This piece ties together the two side plates of a fork-mounted lifting beam and guides its two fork clamps. Datum: its centre, x along the beam, y across.

- Side plates: inner faces at y = ±28.6, 9.53 mm thick, each with slots 17.6 × 6.95 mm at x = ±23 and ±276.
- Clamp plates: 214 mm wide, 6.35 thick, sliding upright. One runs along the −y side plate at x = −156, the other along the +y plate at x = +156. The beam may rock 2° against them.
- Clamp studs: 19.05 mm, at (−156, −7.1) and (156, 7.1), passing down through this piece. Each stud's 28.6 mm square nut must come to rest on top.
- Rings of 78 mm diameter at x = ±432, centred 33.3 mm lower: keep clear.

Each clamp pushes across the beam with up to 0.9 kN. The forks touch its underside, but the side plates carry the load. 400 a year, outdoors.

With only 0.9 kN from each clamp, S235 is enough. The web is 6.35 mm plate, laser cut, bent twice on a brake and powder coated with the frame.

- **Tabs:** four a side, 17 mm wide and 6.35 long. In a 9.53 mm plate they leave a 3.2 mm pocket for a plug weld.
- **Guide notches:** 217 × 7.95 mm, one on each edge. That gives 0.8 mm on each face of the clamp plate, and 1.5 mm at each end so the beam can rock without prying on it. A 3 mm land separates each notch from the outer tab and keeps weld out of the guide.
- **Stud slots:** 24 mm wide, which passes the 19.05 mm stud but holds up the 28.6 mm nut. They open into the notches.
- **Ends:** bent down 14° from x = ±294, clear of the tabs, and 80 mm long. They stop about 23 mm short of the rings.

CAD program (CadQuery, mm):

```python
"""Upper web."""

import math
import cadquery as cq

GAP = 57.15  # between the side plates
DEPTH = 170
SHOULDER_X = 294  # where the ends bend down, as the side plates begin to taper
HOOK_X = 432
FORK_X = 156
SHEET_T = 6.35
BEND_R = 8  # a quarter over the least that the plate bears
WEB_END, WEB_SLOPE = 80, 14  # length and angle of the bent ends
TAB_XS = (-276, -23, 23, 276)  # a land beside each outer tab keeps its weld out of the guide notch
TAB_W, TAB_L = 17, 6.35  # the rest of the slot takes the plug weld
GUIDE_PLAY = 0.8  # on each face of the coated clamp plate
GUIDE_END_PLAY = 1.5  # on each of its edges: an uneven load rocks the beam on the forks without prying the clamps
STUD_SLOT_W = 24  # the studs pass through the upper web and bear on the forks
NUT_W = 28.6
CLAMP_W = 214
NUT_Y = SHEET_T + NUT_W / 2
STUD_Y = GAP / 2 - GUIDE_PLAY - NUT_Y


def web_plan(length, upper):
    """A web from above: tabs on both edges, a guide notch for each clamp plate, and in the upper one a slot for each stud."""
    plan = (
        cq.Sketch()
        .rect(length, GAP)
        .push([(x, 0) for x in TAB_XS])
        .rect(TAB_W, GAP + 2 * TAB_L)
        .reset()
        .push([(-FORK_X, -GAP / 2), (FORK_X, GAP / 2)])
        .rect(CLAMP_W + 2 * GUIDE_END_PLAY, 2 * (SHEET_T + 2 * GUIDE_PLAY), mode="s")
    )
    if upper:
        plan = plan.slot(GAP - 2 * STUD_Y, STUD_SLOT_W, angle=90, mode="s")
    return plan.reset().clean()


upper = True

slope = math.radians(WEB_SLOPE)
x = SHOULDER_X + WEB_END * math.cos(slope)
z = -WEB_END * math.sin(slope)
t = SHEET_T / 2
dx, dz = t * math.sin(slope), t * math.cos(slope)

# centre of the right bend
bend_x = SHOULDER_X - (BEND_R + t) * math.tan(slope / 2)
bend_z = -(BEND_R + t)


def bend_point(radius, angle, side):
    """A point on a bend, by its angle from the vertical; side is 1 for the right bend and -1 for the left."""
    return side * (bend_x + radius * math.sin(angle)), bend_z + radius * math.cos(angle)


inner, outer = BEND_R, BEND_R + SHEET_T
strip = (
    cq.Workplane("XZ", origin=(0, GAP, 0))
    .moveTo(-x - dx, z + dz)
    .lineTo(*bend_point(outer, slope, -1))
    .threePointArc(bend_point(outer, slope / 2, -1), bend_point(outer, 0, -1))
    .lineTo(*bend_point(outer, 0, 1))
    .threePointArc(bend_point(outer, slope / 2, 1), bend_point(outer, slope, 1))
    .lineTo(x + dx, z + dz)
    .lineTo(x - dx, z - dz)
    .lineTo(*bend_point(inner, slope, 1))
    .threePointArc(bend_point(inner, slope / 2, 1), bend_point(inner, 0, 1))
    .lineTo(*bend_point(inner, 0, -1))
    .threePointArc(bend_point(inner, slope / 2, -1), bend_point(inner, slope, -1))
    .lineTo(-x + dx, z - dz)
    .close()
    .extrude(2 * GAP)
)

plan = (
    cq.Workplane("XY", origin=(0, 0, -DEPTH))
    .placeSketch(web_plan(2 * HOOK_X, upper))
    .extrude(2 * DEPTH)
)

result = strip.intersect(plan)
```
